Requirements for the sliding bearings of a glider's pitch battery, an 8.8 kg pack on two level rods. Datum: the outer face of the pack's end plate, positive into the pack.

- Rod: 12 mm, anodised aluminium.
- End plate: 5 mm thick with a 16 mm hole.
- Inside the pack a 20 mm passage is free round the rod.
- The pack moves 26 mm each way at 4.5 mm/s, pushed 78 mm above the rods with up to 100 N. The end plates stand 266 mm apart.
- At each end of travel the part meets a fixed sleeve, 18 mm outside, and takes up to 200 N.
- Slight misalignment of the rods must not jam it.
- No grease; no separate fasteners.
- Four per vehicle, 400 a year.

The load is light. A quarter of the pack is 22 N, and the offset push adds 100 x 78 / 266 = 29 N on each end plate, shared by two bushes. Dry acetal on anodising runs well at that load and speed.

The bore is 12.4 mm. That 0.4 mm of play absorbs small errors between the rods, and the pack's position is not critical to tenths. The bearing is 14 mm long over all, with both mouths chamfered.

A flange 20 mm across and 2 mm thick lies outside the plate. It covers the sleeve's end, so it doubles as the buffer at the end of travel. Behind the plate a small barb, 16.6 mm across, snaps through the 16 mm hole and holds the part. The tail tapers to 15 mm to start it. All of this comes from one bar on a lathe.

CAD program (build123d, mm):

```python
"""Pack bush."""

from build123d import *

ROD_D = 12
BUSH_FLANGE = 2
PACK_PLATE_T = 5


def half_section(*corners):
    """The face that is revolved about z, from (radius, z) corners; a third number is the radius of the arc that ends there."""
    with BuildSketch(Plane.XZ) as section:
        with BuildLine():
            for a, b in zip(corners, corners[1:] + corners[:1]):
                RadiusArc(a[:2], b[:2], b[2]) if len(b) > 2 else Line(a[:2], b[:2])
        make_face()
    return section.sketch


BUSH_BARB = PACK_PLATE_T + 0.3

# Its barb snaps through the pack's plate
with BuildPart() as bush:
    bore, length = ROD_D / 2 + 0.2, 12
    revolve(half_section((bore + 0.5, -BUSH_FLANGE), (10, -BUSH_FLANGE), (10, 0), (7.98, 0), (7.98, BUSH_BARB), (8.3, BUSH_BARB), (8.3, BUSH_BARB + 1), (7.5, length),
                         (bore + 0.5, length), (bore, length - 0.5), (bore, 0.5 - BUSH_FLANGE)), Axis.Z)

result = bush.part
```
